Four geared motors drive a router's axes, each through a pinion that must be set into mesh with its rack. An adapter, 1,200 a year, goes between motor and machine. From the shaft's axis: the motor's flange is 90 mm square with four M8 threads, 15 mm deep, on a 73.5 mm square, and a centring boss 35.9 mm across and 3 mm high. The machine's flat plate has a 46 mm hole for the pinion and four M6 threads, 110 mm apart towards the rack and 50 mm across. The pinion's 27 mm hub passes through. The mesh needs 1.5 mm of adjustment each way. At stall the rack pushes back with 830 N and forces the pinion away with 300 N.

The adapter lies flat on the machine, so the motor's screws must not stand proud: they are countersunk M8 from that side. Their heads take 4.5 mm of depth, and a plate 8 mm thick leaves 3.5 mm beneath them. M8 x 20 screws then reach 12 mm into the motor.

A 36 mm bore, chamfered 0.5 mm, centres the boss and lets the hub through. Four slots, 6.6 mm wide with 3 mm of travel, point at the rack and give the 1.5 mm each way. At 110 mm apart their washers clear the motor's 90 mm body, so the mesh is set with the motor in place. That makes the plate 130 x 96 mm.

Bore, countersinks and slots must agree, so they are milled in one set-up from sawn 6061 flat bar.

The part in build123d (millimetres):

```python
"""Motor plate. Centres a motor; its slots set the mesh."""

from math import dist
from build123d import *

MOTOR_HOLES = 73.5
PILOT_D = 36
MOUNT_L, MOUNT_W, MOUNT_T, MOUNT_HOLES, MOUNT_SLOT = 130, 96, 8, (110, 50), 3
Z = Vector(0, 0, 1)
CUT = Mode.SUBTRACT
CLEAR = {3: 3.4, 4: 4.5, 5: 5.5, 6: 6.6, 8: 9, 12: 13.5}


def at(point, z=Z, x=None):
    """A place whose z axis points along z."""
    return Plane(origin=point, z_dir=z, x_dir=x).location


def row(count, pitch, middle=0):
    return [middle + pitch * (k - (count - 1) / 2) for k in range(count)]


def grid(sizes, z=0, middle=(0, 0)):
    return [(x, y, z) for x in row(2, sizes[0], middle[0]) for y in row(2, sizes[1], middle[1])]


def outline(corners, plane=Plane.XY):
    """A polygon; a third number at a corner is its radius."""
    with BuildSketch(plane) as sketch:
        Polygon(*[c[:2] for c in corners], align=None)
        for radius in {c[2] for c in corners if len(c) > 2}:
            spots = [c[:2] for c in corners if c[2:] == (radius,)]
            fillet([v for v in sketch.vertices() if any(dist((v.X, v.Y), s) < 1e-4 for s in spots)], radius)
    return sketch.sketch


def along_z(corners, z0, z1, mode=Mode.ADD):
    extrude(outline(corners, Plane.XY.offset(z0)), z1 - z0, dir=Z, mode=mode)


def oblong(u0, u1, v0, v1, *radius):
    return [(u0, v0, *radius), (u1, v0, *radius), (u1, v1, *radius), (u0, v1, *radius)]


def centred(w, h, *radius):
    return oblong(-w / 2, w / 2, -h / 2, h / 2, *radius)


def bosses(points, way, d, length, mode=Mode.ADD):
    with Locations(*[at(p, way) for p in points]):
        Cylinder(d / 2, length, align=(Align.CENTER, Align.CENTER, Align.MIN), mode=mode)


def holes(points, way, d, depth):
    bosses(points, way, d, depth, CUT)


def countersunk(points, way, d, depth, sink=0):
    """Seats for ISO 10642 heads."""
    with Locations(*[at(p, -way) for p in points]):
        CounterSinkHole(CLEAR[d] / 2, 1.12 * d + sink, depth, 90)


with BuildPart() as plate:
    along_z(centred(MOUNT_L, MOUNT_W), -MOUNT_T, 0)
    holes([(0, 0, 0)], -Z, PILOT_D, MOUNT_T)
    chamfer([e for e in plate.edges().filter_by(GeomType.CIRCLE).group_by(Axis.Z)[0] if e.radius > 10], 0.5)
    countersunk(grid((MOTOR_HOLES, MOTOR_HOLES)), -Z, 8, MOUNT_T)
    with BuildSketch():
        with GridLocations(*MOUNT_HOLES, 2, 2):
            SlotCenterToCenter(MOUNT_SLOT, CLEAR[6])
    extrude(amount=-MOUNT_T, mode=CUT)

result = plate.part
```
